- Holds the lower ball joint of a push rod on the ankle lever of a walking robot.
- The lever is 16 mm thick with a 12 mm bore. Take its face on the joint's side as the datum.
- On that face lie a 0.5 mm shim and then the joint's ball, 12 mm bore and 10 mm wide. The ball must be clamped so that it can't turn on the pin.
- A bought end washer, 16 mm across, closes the joint with a countersunk M4 × 10 screw.
- The rod pushes and pulls with up to 4.6 kN at the ball's middle, 5.5 mm from the datum, reversing with each step.
- The joint must come apart for service with a hex key.
- 1,000 a year.

The ball overhangs the lever, so the pin bends at the lever's face: 4.6 kN × 5.5 mm = 25 N m. On a 12 mm pin with an M4 hole in its end that is about 150 MPa, reversing. I turn it from tempered 42CrMo4 bar, which takes this for good, and blacken it.

One screw does all the clamping. The pin has a 16 mm head, 1.5 mm thick, on the far side of the lever, and passes through lever, shim and ball. It ends 0.2 mm short of the ball's outer face. So the washer bears on the ball and not on the pin, and the M4 screw draws head, lever, shim and ball together.

For service the joint comes apart with two hex keys, one at each end. The screw takes medium thread locker against the reversing load, so with a round, smooth head the pin would turn with the screw once the clamp slackens. The head therefore has a hexagon socket for the second key, 5 mm across flats and 4 mm deep. I broach it over a 5.1 mm hole that runs 1.5 mm deeper, to take the chips; 10.9 mm of solid pin are left between that hole and the screw's.

The shank measures 11.98 mm, which slides into both bores by hand, and its end is chamfered to find the ball. The thread is 10 mm deep.

The part in FreeCAD (millimetres):

```python
"""Rod pin. Goes through the ankle lever; its end washer draws the ball and its head up to both sides."""

import math
import FreeCAD as App
import Part
from FreeCAD import Vector

LEAD_IN = 0.4
METRIC = {4: {"pitch": 0.7}}


def lathe(*corners):
    """Revolves a section of (diameter, z) about Z."""
    points = [Vector(d / 2, 0, z) for d, z in corners]
    section = Part.Face(Part.makePolygon(points + points[:1]))
    return section.revolve(Vector(0, 0, 0), Vector(0, 0, 1), 360)


def drill(shape, z, diameter, depth):
    """A hole on the Z axis that goes down from z."""
    return shape.cut(Part.makeCylinder(diameter / 2, depth, Vector(0, 0, z - depth)))


def tap(shape, z, size, depth):
    """Blind thread, with the core hole two pitches deeper."""
    pitch = METRIC[size]["pitch"]
    shape = drill(shape, z, size, depth)
    return drill(shape, z, size - pitch, depth + 2 * pitch)


GE12 = {"bore": 12, "ball": 10, "cap": 16}
CAP_SCREW = (4, 10)
COLLAR = 0.5
NIP = 0.2
SNUG = 0.02
LEVER_T = 16
HEAD_KEY, KEY_DEPTH = 5, 4  # the socket for the key that holds the pin while its screw is undone

top, d = COLLAR + GE12["ball"] - NIP, GE12["bore"] - SNUG
cap = GE12["cap"]
pin = lathe((0, -LEVER_T - 1.5), (cap - 1, -LEVER_T - 1.5), (cap, -LEVER_T - 1), (cap, -LEVER_T), (d, -LEVER_T), (d, top - LEAD_IN), (d - 2 * LEAD_IN, top), (0, top))
pin = tap(pin, top, *CAP_SCREW)
pin = drill(pin, KEY_DEPTH - LEVER_T, HEAD_KEY + 0.1, KEY_DEPTH + 1.5)  # ends deeper than the socket, for the broach's chips

corner = HEAD_KEY / 2 / math.cos(math.pi / 6)
hexagon = [Vector(corner * math.cos(k * math.pi / 3), corner * math.sin(k * math.pi / 3), -LEVER_T - 1.5) for k in range(6)]
socket = Part.Face(Part.makePolygon(hexagon + hexagon[:1])).extrude(Vector(0, 0, KEY_DEPTH))
pin = pin.cut(socket).removeSplitter()

result = pin
Part.show(result)
```
